A motor-driven 160 A changeover switch is built up on one carrier, which is then screwed to a flat mounting plate. Positions are from the main shaft's axis, right and up positive.

- Mounting plate: M5 threads at (-129, ±58) and (169, ±58), and 9 mm clearance holes at (-124, ±28) and (163.5, ±28) for the heads of the body's screws. The carrier lies flat on it.
- Rear bush of the main shaft: 14 mm outside, at (0, 0), reaching 2.4 mm behind the switch body's rear face.
- Rear bush of an idler gear: 18 mm outside, at (-45, 0). The gears have module 1.5 and need a true centre distance.
- Four pillars for the gear drive: 6 mm spigots at (-27, ±33) and (-112, ±33).
- Switch body: 98 mm high, held by 3.5 mm screws from behind at (-124, ±28) and (163.5, ±28). Its length varies by up to 1 mm.
- A 3 mm timing pin passes at (-62, 0) during assembly.
- Each bush may see about 700 N from the gears.

We need 1,000 a year.

Everything that must line up is put into one sheet: 3 mm galvanised steel, laser-cut and folded, which needs no tool of its own at this volume.

The two long edges fold forward into 16.5 mm rims and make the sheet a stiff channel. There is 104 mm between them, so the 98 mm body drops in with 3 mm to each side. The rims stop short of four ears that carry the feet, where 5.5 mm holes take the M5 screws.

The bush seats are reamed after cutting, because they set the gears' distance. At 700 N the smaller seat sees 700 / (14 x 2.4) = 21 MPa.

The pillars' holes are countersunk from behind, so the spigots can be riveted flush and the base still lies flat. The body's screws pass through slots 5.8 x 3.8, long way along the switch, which take up its change in length. Their heads stand 2.9 mm behind the base, in the plate's 9 mm holes.

The part in build123d (millimetres):

```python
"""Switch base. A channel with four ears; its front face is z = 0. It holds the rear bushes of main shaft and idler at their gears' distance."""

from build123d import *

BASE_T, BASE_RIM = 3, 16.5
SWITCH_H = 98
POLE = 35
MECH, MOTOR_BAY, END_T = 37, 100.5, 10
LEFT_A, RIGHT_A = -MECH / 2 - MOTOR_BAY, MECH / 2 + 4 * POLE
FEET = [(a, b) for a in (-129, 169) for b in (58, -58)]
FOOT_HOLE, EAR_WIDE, EAR_END, RIM_FROM = 5.5, 15, 8, 11  # the last two from the holes
BASE_SCREW_B, BASE_SCREW_SLOT = 28, (5.8, 3.8)  # the slots take up the scatter of the stack's length
BASE_SCREWS = [(a, s * BASE_SCREW_B) for a in (LEFT_A - END_T / 2, RIGHT_A + END_T / 2) for s in (1, -1)]
GEAR_M = 1.5
DRIVE_Z = 18
IDLER_Z = 42
SHAFT_D = 10
BUSH_WALL = 2
IDLER_A = -GEAR_M * (DRIVE_Z + IDLER_Z) / 2
PILLARS = [(a, b) for a in (-27, -112) for b in (33, -33)]
PILLAR_SEAT = 6
PILLAR_RIVET = 8
BUSH_SEAT = 18
TIMING_HOLE = 3
TIMING_R = 17
FLIP = Rot(180, 0, 0)


def span(x0, x1, y0, y1, r=0):
    """A rectangle by its edges."""
    with BuildSketch() as s:
        with Locations(((x0 + x1) / 2, (y0 + y1) / 2)):
            Rectangle(abs(x1 - x0), abs(y1 - y0))
        if r:
            fillet(s.vertices(), r)
    return s.sketch


def outline(points):
    """A polygon that faces +z, whichever way its corners run."""
    area = sum(p[0] * q[1] - q[0] * p[1] for p, q in zip(points, points[1:] + points[:1]))
    with BuildSketch() as s:
        Polygon(*(points if area > 0 else points[::-1]), align=None)
    return s.sketch


def both_sides(half):
    """A line of corners, then its mirror image across x = 0 on the way back."""
    return half + [(-x, y) for x, y in half[::-1]]


def dots(places, d):
    with BuildSketch() as s:
        with Locations(*places):
            Circle(d / 2)
    return s.sketch


def folded(points, t, r=None):
    """The section of a sheet that lies to the left of a line of corners, bent at each with the inside radius r."""
    line = [Vector(p) for p in points]
    ways = [(q - p).normalized() for p, q in zip(line, line[1:])]
    lefts = [Vector(-d.Y, d.X) for d in ways]
    other = [p + (a + b) * (t / (1 + a.dot(b))) for p, a, b in zip(line, lefts[:1] + lefts, lefts + lefts[-1:])]
    with BuildSketch() as s:
        add(outline([(p.X, p.Y) for p in line + other[::-1]]))
        for k in range(1, len(line) - 1):
            inner, outer = (other[k], line[k]) if ways[k - 1].cross(ways[k]).Z > 0 else (line[k], other[k])
            fillet(s.vertices().sort_by_distance(inner)[0], r or t)
            fillet(s.vertices().sort_by_distance(outer)[0], (r or t) + t)
    return s.sketch


(left, foot_b), (right, _) = FEET[0], FEET[-1]
edge = SWITCH_H / 2 + 2 * BASE_T
with BuildPart() as p:
    section = folded(both_sides([(-edge, BASE_RIM - BASE_T), (-edge, -BASE_T)]), BASE_T)
    extrude(Plane.YZ.offset(left + RIM_FROM) * section, right - left - 2 * RIM_FROM)
    with BuildSketch():
        add(span(left, right, 2 - SWITCH_H / 2, SWITCH_H / 2 - 2))
        for a in (left, right):
            add(span(a - EAR_WIDE / 2, a + EAR_WIDE / 2, -foot_b - EAR_END, foot_b + EAR_END, 3))
    extrude(amount=-BASE_T)
    for places, d in ((FEET, FOOT_HOLE), ([(0, 0)], SHAFT_D + 2 * BUSH_WALL), ([(IDLER_A, 0)], BUSH_SEAT), ([(IDLER_A - TIMING_R, 0)], TIMING_HOLE)):
        extrude(dots(places, d), -BASE_T, mode=Mode.SUBTRACT)
    with BuildSketch():
        with Locations(*BASE_SCREWS):
            SlotOverall(*BASE_SCREW_SLOT)
    extrude(amount=-BASE_T, mode=Mode.SUBTRACT)
    with Locations(*[Pos(a, b, -BASE_T) * FLIP for a, b in PILLARS]):
        CounterSinkHole(PILLAR_SEAT / 2, PILLAR_RIVET / 2, counter_sink_angle=90)

result = p.part
```
